Holder for the battery isolator of a generator set, which is worked by hand through a side door.

- It stands on the flat top of a steel cross beam, 140 mm wide. That top is the datum.
- The switch's axis is horizontal, points to the door, and lies 210 mm above the datum.
- Switch: body 70 mm wide and 60 mm high, behind the panel; a round collar of 32 mm comes through to the front; two M5 screws from the front, 27 mm to each side of the axis.
- Behind the switch's front, an engine mount begins 83 mm further in along the beam.
- Allow for 200 N from a hand that pushes or pulls at the handle.
- Warm engine room, vibration, some damp.
- 400 a year, one per set.

The switch needs an upright panel on a level beam, so one fold does it. The bracket is laser-cut from S235, bent to an L, welded to the beam and painted with the skid.

**Thickness.** A hand's 200 N act 196 mm above the bend. That is 39 N m on a section of 90 x 6 mm, with a modulus of 540 mm³, and gives 73 MPa. Sheet of 3 mm would have a quarter of the modulus and reach 290 MPa, past the steel's 235.

**Panel.** It is 90 mm wide, 10 mm more than the switch's body on each side, and ends 45 mm above the axis. The 33 mm hole leaves 0.5 mm round the collar, and two 5.5 mm holes take the screws.

**Foot.** It reaches 50 mm inward, under the switch, and stops 33 mm short of the engine mount. Its 90 mm of width fit on the 140 mm beam, with room for a weld on both sides.

The part in FreeCAD (millimetres):

```python
"""Isolator bracket."""

import math

import FreeCAD as App
import Part
from FreeCAD import Vector

CLEAR = {4: 4.5, 5: 5.5, 6: 6.6, 8: 9, 10: 11, 12: 13.5, 16: 17.5}
X, Y = Vector(1, 0, 0), Vector(0, 1, 0)
BOTH = (1, -1)
BEAM_TOP = 640
ENGINE_BEAM = 2150
ISOLATOR_BRACKET_T = 6
ISOLATOR = (-470, ENGINE_BEAM, 850)

ISOLATOR_SCREWS = [(s * 27, 0) for s in BOTH]


def make_isolator_bracket():
    high = ISOLATOR[2] - BEAM_TOP
    t = ISOLATOR_BRACKET_T
    r = math.ceil(1.2 * t)  # inside radius
    c = t + r  # centre of the bend, in x and z
    outer = c - c * math.sqrt(0.5)
    inner = c - r * math.sqrt(0.5)

    def at(x, z):
        return Vector(x, -45, z)

    section = Part.Wire([
        Part.LineSegment(at(0, high + 45), at(0, c)).toShape(),
        Part.Arc(at(0, c), at(outer, outer), at(c, 0)).toShape(),
        Part.LineSegment(at(c, 0), at(50, 0)).toShape(),
        Part.LineSegment(at(50, 0), at(50, t)).toShape(),
        Part.LineSegment(at(50, t), at(c, t)).toShape(),
        Part.Arc(at(c, t), at(inner, inner), at(t, c)).toShape(),
        Part.LineSegment(at(t, c), at(t, high + 45)).toShape(),
        Part.LineSegment(at(t, high + 45), at(0, high + 45)).toShape(),
    ])
    bracket = Part.Face(section).extrude(Y * 90)

    holes = [Part.makeCylinder(33 / 2, t + 2, Vector(-1, 0, high), X)]
    for y, _ in ISOLATOR_SCREWS:
        holes.append(Part.makeCylinder(CLEAR[5] / 2, t + 2, Vector(-1, y, high), X))
    return bracket.cut(holes)


result = make_isolator_bracket()
Part.show(result)
```
